Background: the cord that bends a prosthetic fingertip must be held at its two ends, and let go again when a clinic tightens it. The ends lie side by side in a pocket in a metal block. This loose part squeezes them against one wall.

1. Pocket: 8.0 mm long, 2.4 deep. The gripping wall has three waves, 2.2 mm long and 0.4 high. The opposite wall is flat and 1.75 mm from the wave crests.
2. Two M1.6 screws come through the flat wall, 5.3 mm apart and centred on the length. Each pushes with 400 N.
3. The cord is braided, 0.6 mm thick, and 0.45 when squeezed.
4. The ends together must hold 92 N without cuts in the cord. With the screws slack the cord must slide.
5. 1,200 a year.

Two screws press with 800 N. At a friction of 0.1 on both sides of the cord that holds 2 × 0.1 × 800 = 160 N, against the 92 N asked, before the waves add anything.

The shoe's face has the same three waves as the wall, so the gap is 0.45 mm at every crest and trough, a little less on the flanks, and no crest bites alone. Behind the waves it is 1.0 to 1.4 mm thick. That leaves 0.3 mm to the flat wall. Backed off by this much, and midway in its end play, the gap is 0.75 mm at the crests and troughs and 0.62 on the flanks. There the 0.6 mm cord slides, but with only 0.02 mm to spare. A pull on the cord drags the shoe to one end of its play, where every second flank closes to 0.58 mm or less and nips the cord. So as drawn the need to slide is missed. The pocket's flat wall must lie 0.25 mm further back, 2.0 mm from the wave crests. At the end of the play the gap is then at least 0.67 mm, even though the pocket's corners, rounded to 0.6, hold the shoe 0.15 mm off that wall.

It is 7.8 long and 2.3 deep, 0.1 mm free at each end and in depth, so it moves without tilting far. Corners are rounded to 0.45.

A screw's tip presses with about 350 MPa. Milled 7075-T6 bears that; a soft alloy would dent, and the grip would slacken. The shoe is tumbled, which takes off edges that could cut the cord.

CAD program (FreeCAD, mm):

```python
"""Clamp shoe, drawn in its place in the fingertip.

The origin is on the fingertip's joint, not on the pocket. The pocket's length runs along z, its floor is at y = -0.2 and it opens toward -y, the palm side. The shoe's waves face -x.
"""

import math

import FreeCAD as App
import Part
from FreeCAD import Vector

CLAMP_FACES = (-2.6, 0.4)
JAW_L = 8
JAW_FLOOR = -0.2
ANVIL_X = -1.1
WAVES, WAVE_L, WAVE_H, NIP = 3, 2.2, 0.4, 0.45  # anvil and shoe are wavy; nip: their gap on the squeezed cord
SHOE_BACK = 0.35
SHOE_PLAY = 0.1
SHOE_R = 0.45
CLAMP_SCREWS = (12.3, 17.6)


def tangent_arc(start, end):
    """An arc in the x-z plane that runs along z at its start."""
    chord = end - start
    centre = start + Vector(chord.dot(chord) / (2 * chord.x), 0, 0)
    radius = (start - centre).Length
    halfway = (start - centre) + (end - centre)
    return Part.Arc(start, centre + halfway * (radius / halfway.Length), end).toShape()


def jaw_outline(y, face, back, length, r):
    """The clamp's pocket or its shoe: wavy at x = face, flat at x = back."""
    middle = sum(CLAMP_SCREWS) / 2
    low, high = middle - length / 2, middle + length / 2
    wave = [Vector(face - WAVE_H * (0, 0.5, 1, 0.5)[k % 4], y, middle + (k / 4 - WAVES / 2) * WAVE_L) for k in range(4 * WAVES + 1)]
    corners = [Vector(face, y, high), Vector(back, y, high), Vector(back, y, low), Vector(face, y, low)]

    # half an arc at each end of the wave, whole arcs from flank to flank between them
    edges = [tangent_arc(wave[0], wave[1])]
    for before, crest, after in zip(wave[1::2], wave[2::2], wave[3::2]):
        edges.append(Part.Arc(before, crest, after).toShape())
    edges.append(tangent_arc(wave[-1], wave[-2]))

    # the straight sides, with rounded corners
    points = [wave[-1], *corners, wave[0]]
    last = wave[-1]
    for before, corner, after in zip(points, points[1:], points[2:]):
        a = (before - corner) * (r / (before - corner).Length)
        b = (after - corner) * (r / (after - corner).Length)
        edges.append(Part.makeLine(last, corner + a))
        edges.append(Part.Arc(corner + a, corner + (a + b) * (1 - math.sqrt(0.5)), corner + b).toShape())
        last = corner + b
    edges.append(Part.makeLine(last, wave[0]))
    return Part.Face(Part.Wire(edges))


shoe = jaw_outline(JAW_FLOOR, ANVIL_X + NIP, SHOE_BACK, JAW_L - 2 * SHOE_PLAY, SHOE_R).extrude(Vector(0, -(JAW_FLOOR - CLAMP_FACES[0] - SHOE_PLAY), 0))

result = shoe
Part.show(result)
```
